The power switch of a floating drone sits under a curved lid, and its threaded bush comes out through the skin. The bush's nut needs a flat face to pull on. Measured from the skin, square to it at the bush, in mm:

- Lid: an ellipse of half axes 75 x 65, swept at a radius of 300 about the craft's axis. The bush stands at radius 325, leaning 17 degrees outward. The lid is ASA.
- Bush: M10, ends 4.5 above the skin.
- Nut: 13 across flats, 2 thick.
- Knob: diameter 23, turns above the part; its rim is 2.4 above the skin.
- Reflective tape round it has a hole of 26.4.
- Load: the nut's clamping, and a hand on the knob.
- Sun and salt water; 2,000 a year.

A small saddle solves this: flat on top, and curved below to fit the lid with a 0.05 mm gap for adhesive.

Its height is set by the bush. With the top 2 mm above the skin, the nut ends at 4 mm and still has full thread. The knob's rim then turns 0.4 mm above the seat. As the skin falls away on both sides, the saddle is about 3 mm thick at its edges.

The top is 24 mm across, just wider than the knob, so the knob's rim never overhangs. The side flares outward by 18 degrees on its way down, which gives it draft in the mould and a wider foot to bond. It is still a steep step, 2 to 3 mm high, on which sand or a finger can catch. At the skin it still clears the tape's hole. The bush passes through a 10.2 mm hole.

ASA bonds to the lid and stands the sun. Moulding forms the curved underside directly.

CAD program (build123d, mm):

```python
"""Knob seat."""

from build123d import *

RING_R, RING_W, RING_H = 300, 75, 65  # centre line; half width and half height of the section
DIAL_AT, DIAL_TILT = (325, 61.3), 17  # on the skin, and square to it
SEAT_D = 24
SEAT_TOP = 2
BUSH_D = 10
DIAL = Pos(DIAL_AT[0], 0, DIAL_AT[1]) * Rot(0, DIAL_TILT, 0)


def turned(*points):
    """A profile of (radius, height) points, turned about Z."""
    with BuildPart(mode=Mode.PRIVATE) as body:
        with BuildSketch(Plane.XZ):
            Polygon(*points, align=None)
        revolve(axis=Axis.Z)
    return body.part


def rod(d, z0, z1, d1=None):
    """A cylinder or cone on the Z axis: d at z0, d1 at z1."""
    return turned((0, z0), (d / 2, z0), ((d1 or d) / 2, z1), (0, z1))


def ring_length(inset, arc=40):
    """The ellipse of the lid's skin, swept through an arc centred on the bush; inset shrinks the ellipse."""
    with BuildPart(mode=Mode.PRIVATE) as body:
        with BuildSketch(Plane.XZ.rotated((0, 0, -arc / 2))):
            with Locations((RING_R, 0)):
                Ellipse(RING_W - inset, RING_H - inset, rotation=180)
        revolve(axis=Axis.Z, revolution_arc=arc)
    return body.part


with BuildPart() as seat:
    add(DIAL.inverse() * (DIAL * rod(SEAT_D + 4.5, -5, SEAT_TOP, SEAT_D) - ring_length(-0.05)))
    Hole(BUSH_D / 2 + 0.1)

result = seat.part
```
